- The floor of a sunken driver's cradle, for people climbing in with wet shoes, over the edge beam on the +x side.
- Origin: the cradle's centre. The pattern repeats every 120°.
- Supports, flush with one another: three cross members, 172 to 224 mm out, which enclose an open triangle; three corner plates beyond 295 mm. Three edge beams, outer faces 339 mm out, lie 5 mm lower.
- Threads in each third, with y toward the corner: M8 at (±179, 314), (±157, 352), (±242, 204).
- Sloping arm faces rise at the corners, 394 mm out.
- Two 40 mm seat rails at x = ±177 are screwed from below at y = 204 and -102; two posts at (±243, -281).
- A foot may load it with 1,200 N anywhere.
- 60 a year; light, since it is thrown about at 0.8 g.

One sheet covers the whole floor and ties the frame below it together.

- **Material:** 5052-H32, 5 mm thick, left bare, so there is no paint for shoes to wear off.
- **Strength:** the worst spot is the middle of the open triangle. Taken as a disc of 172 mm radius, a foot gives roughly 60 MPa, or 110 where slots take 45% of the width. The sheet yields near 190. At 3 mm it would see over 250. The slotted floor is still to be load-tested.
- **Outline:** a hexagon with three long and three short sides, 829 by 718 mm. It stops 10 mm inside the beams' faces and 5 mm short of the arms.
- **Grip:** groups of three slots, 26 by 5 mm, crossed from cell to cell. They are as wide as the sheet is thick, which the laser cuts cleanly, and keep away from rails and edges. They also leave out the floor outside the rails, up to 215 mm wide, where people step in, and the three corners: bare, all this would be smooth, and slippery when wet. So self-adhesive grit tape covers it, on both sides from the rail to the edge, and in each corner from the slots or the rails' ends to the edge, cut clear of the screws and posts. It is stuck to the degreased sheet before the floor goes in, adds about 0.2 kg, and is renewed when its grit wears smooth.
- **Holes:** 18 for the frame, six for rails and posts.

The model, in build123d:

```python
"""Foot deck. Its top lies at z = 545: heights count from the ground, under the cradle's centre."""

import math
from typing import NamedTuple
from build123d import *

CLEAR = {3: 3.4, 4: 4.5, 5: 5.5, 6: 6.6, 8: 9, 10: 11, 12: 13.5}
DECKING_T = 5
CHEQUER = (46, 26, 3.5, 10)
CRADLE_T, CRADLE_Z = 5, (447, 535)
BEAM_Y = 339
BEAM_HALF = 255
BEAM_BOLT = 312
WING_ANGLE = 20
WING_TOP = 803
ARM_INNER = ((4, 535), (137, WING_TOP))  # (distance along a wing, height) at the foot and the top of an arm's inner sloping face
WINDOW_T = 4
GUSSET_Y = 295
CROSS_MEMBER_Y = 172
FOOT_DECK_Z = CRADLE_Z[1] + CRADLE_T + DECKING_T
REAR_POST = (243, -281)
SEAT_BOLT_Y = CROSS_MEMBER_Y + 32  # the seat rails cross the middles of two cross members
SEAT_RAIL_X, SEAT_RAIL_Y = SEAT_BOLT_Y * math.cos(math.pi / 6), (-165, 235)
SEAT_RAIL_SPOTS = [(SEAT_RAIL_X, SEAT_BOLT_Y), (SEAT_RAIL_X, -SEAT_BOLT_Y / 2)]
X, Y, Z = Vector(1, 0, 0), Vector(0, 1, 0), Vector(0, 0, 1)
BOTH = (1, -1)
SECTORS = [Rot(0, 0, 120 * k) for k in range(3)]


def sin(degrees):
    return math.sin(math.radians(degrees))


def cos(degrees):
    return math.cos(math.radians(degrees))


def tan(degrees):
    return math.tan(math.radians(degrees))


def at(point, z=Z, x=None):
    """A place whose z points the given way. A screw's place is the face under its head, with z toward the driver."""
    return Location(Plane(point, x_dir=x, z_dir=z))


def slot(a, b, width):
    """The outline of a slot with round ends about the points a and b."""
    a, b = Vector(*a), Vector(*b)
    along = (b - a).normalized() * width / 2
    across = Z.cross(along)
    return [(p.X, p.Y, width / 2) for p in (a - along - across, b + along - across, b + along + across, a - along + across)]


def outline(points):
    """A flat face through the corners (x, y) or (x, y, radius)."""
    spots, corners, edges = [Vector(p[0], p[1]) for p in points], [], []
    for k, (point, here) in enumerate(zip(points, spots)):
        back, on = (spots[k - 1] - here).normalized(), (spots[(k + 1) % len(spots)] - here).normalized()
        r, half = point[2] if len(point) > 2 else 0, back.get_angle(on) / 2
        corners.append((here + back * r / tan(half), here + (back + on).normalized() * (r / sin(half) - r), here + on * r / tan(half)) if r else (here,))
    for corner, following in zip(corners, corners[1:] + corners[:1]):
        if len(corner) == 3:
            edges.append(Edge.make_three_point_arc(*corner))
        if (following[0] - corner[-1]).length > 1e-6:
            edges.append(Edge.make_line(corner[-1], following[0]))
    return Face(Wire(edges))


def bore(places, section):
    """Cuts a hole of the half section (radius, depth) under each place."""
    points = [(0, -section[0][1]), *[(r, -depth) for r, depth in section], *([(0, -section[-1][1])] if section[-1][0] else [])]
    tool = Solid.revolve(Plane.XZ * outline(points), 360, Axis.Z)
    add([tool.moved(place) for place in places], mode=Mode.SUBTRACT)


def holes(places, d, depth):
    bore(places, [(d / 2, 0), (d / 2, depth)])


class Side(NamedTuple):
    """One flat of a sheet-metal piece. u and v lie in its face, the metal lies behind it, and root is where a bend ends."""
    origin: Vector
    u: Vector
    v: Vector
    out: Vector
    t: float
    root: tuple = ()

    def point(self, u, v, lift=0):
        return self.origin + self.u * u + self.v * v + self.out * lift

    def places(self, spots, lift=0):
        return [at(self.point(u, v, lift), self.out, self.u) for u, v in spots]

    def face(self, points):
        return Plane(self.origin, x_dir=self.u, z_dir=self.u.cross(self.v)) * outline(points)


def level(z, t):
    """A sheet whose upper face lies at this height."""
    return Side(Z * z, X, Y, Z, t)


def panel(side, points, folds=None, radius=None):
    """Adds one flat, drawn to the sharp corners of its bends, and returns the sides that these bends begin.

    folds: {number of the edge: angle} or {number: (angle, short at its start, short at its end)}; a positive angle folds away from the face.
    On a new side, u is the piece's own coordinate along the bend and v the distance from the corner; its points run from low u to high u.
    """
    t, r, first = side.t, radius or side.t, len(side.root) // 2
    points = [*side.root[:1], *points, *side.root[1:]]
    folds = {k + first: f if isinstance(f, tuple) else (f, 0, 0) for k, f in (folds or {}).items()}
    spots, count = [Vector(p[0], p[1]) for p in points], len(points)
    sense = math.copysign(1, sum(a.cross(b).Z for a, b in zip(spots, spots[1:] + spots[:1])))
    ways = [(spots[(k + 1) % count] - spots[k]).normalized() for k in range(count)]
    outs = [way.cross(Z) * sense for way in ways]
    backs = [(r + t * (folds[k][0] > 0)) * tan(abs(folds[k][0]) / 2) if k in folds else 0 for k in range(count)]
    flat = []
    for k, spot in enumerate(spots):
        if backs[k] or backs[k - 1]:
            spot = spot + (ways[k] * backs[k - 1] - ways[k - 1] * backs[k]) / -ways[k].dot(outs[k - 1])
        flat.append((spot.X, spot.Y, *points[k][2:]))
    extrude(side.face(flat), t, dir=-side.out)
    sides = []
    for k, (angle, short_a, short_b) in folds.items():
        along, away = (side.u * w.X + side.v * w.Y for w in (ways[k], outs[k]))
        a = side.point(*flat[k][:2]) + along * (short_a or 0.5 * ((k - 1) % count in folds))
        b = side.point(*flat[(k + 1) % count][:2]) - along * (short_b or 0.5 * ((k + 1) % count in folds))
        axis = Axis(a + side.out * (-r - t if angle > 0 else r), side.out.cross(away) * angle)
        revolve(Face(Wire.make_polygon([a, b, b - side.out * t, a - side.out * t])), axis, abs(angle))
        u = along * math.copysign(1, max(along, key=abs))
        corner = a + away * backs[k]
        root = tuple((p, backs[k]) for p in sorted((a.dot(u), b.dot(u))))
        sides.append(Side(corner - u * corner.dot(u), u, away * cos(angle) - side.out * sin(angle), side.out * cos(angle) + away * sin(angle), t, root))
    return sides


def windows(side, outlines):
    """Cuts outlines through one flat."""
    add([Solid.extrude(side.face(points), side.out * -side.t) for points in outlines], mode=Mode.SUBTRACT)


WINGS = [Side(Vector(s * BEAM_HALF, -BEAM_Y), Vector(s * cos(WING_ANGLE), -sin(WING_ANGLE)), Z, Vector(-s * sin(WING_ANGLE), -cos(WING_ANGLE)), CRADLE_T) for s in BOTH]
ARM_WINGS = [Side(*(v.rotate(Axis.Z, turn) for v in wing[:4]), CRADLE_T) for wing, turn in zip(WINGS, (120, 240))]


def arm_face(ends, outward):
    """A sloping face of an arm: u runs across it, v up it from its foot."""
    low, high = (Vector(0, p.Y, p.Z) for p in (ARM_WINGS[0].point(*end) for end in ends))
    up = (high - low).normalized()
    return Side(low, X, up, up.cross(X) * outward, WINDOW_T)


def face_y(face, z):
    return face.origin.Y + (z - face.origin.Z) * face.v.Y / face.v.Z


def on_beams(y):
    """The two points of the beams' bolt lines that lie so far out in a sector."""
    return [(s * (BEAM_BOLT - y * sin(30)) / cos(30), y) for s in BOTH]


INNER_FACE = arm_face(ARM_INNER, -1)
GUSSET_SPOTS, CROSS_MEMBER_SPOTS = on_beams(314) + on_beams(352), on_beams(SEAT_BOLT_Y)
FLOOR_SCREWS = [Pos(x, y, FOOT_DECK_Z) for x, y in GUSSET_SPOTS + CROSS_MEMBER_SPOTS]


def chequer(inside, t, turn=45):
    """Groups of three bars, crossed from cell to cell, in all cells whose middle passes the test."""
    cell, length, least, pitch = CHEQUER
    width, bars = max(least, t), []
    for i in range(-22, 23):
        for j in range(-22, 23):
            middle = Vector(i * cell, j * cell).rotate(Axis.Z, turn)
            if inside(middle.X, middle.Y):
                along = X.rotate(Axis.Z, turn + 90 * ((i + j) % 2)) * (length - width) / 2
                across = Z.cross(along).normalized() * pitch
                bars += [slot(tuple(middle + across * k - along), tuple(middle + across * k + along), width) for k in (-1, 0, 1)]
    return bars


def beam_edge(y):
    """Where a plate that lies on the beams' flanges ends, so far out in a sector."""
    return (BEAM_Y - 2 * CRADLE_T - y * sin(30)) / cos(30)


def floor_bolts():
    """The screws that come up through the floor into the seat rails and the rear posts."""
    return [at((s * x, y, CRADLE_Z[1]), -Z) for s in BOTH for x, y in [*SEAT_RAIL_SPOTS, REAR_POST]]


def in_any_sector(places):
    return [frame * p for frame in SECTORS for p in places]


top, far = level(FOOT_DECK_Z, DECKING_T), face_y(INNER_FACE, FOOT_DECK_Z) - 10
screws = in_any_sector(FLOOR_SCREWS)

# Grit tape covers the floor outside the rails and in the corners, where this leaves no slots
def open_floor(x, y):
    out = [Vector(x, y).rotate(Axis.Z, turn).Y for turn in (0, 120, 240)]
    return -BEAM_BOLT + 24 < min(out) and max(out) < GUSSET_Y - 10 and (abs(x) < SEAT_RAIL_X - 36 or y < SEAT_RAIL_Y[0] - 16) and y < 140

with BuildPart() as part:
    panel(top, [(*tuple((frame * Pos(s * beam_edge(far), far)).position)[:2], 5) for frame in SECTORS for s in BOTH])
    windows(top, chequer(open_floor, DECKING_T))
    holes(screws, CLEAR[8], DECKING_T)
    holes(floor_bolts(), CLEAR[8], CRADLE_T + DECKING_T)

result = part.part
```
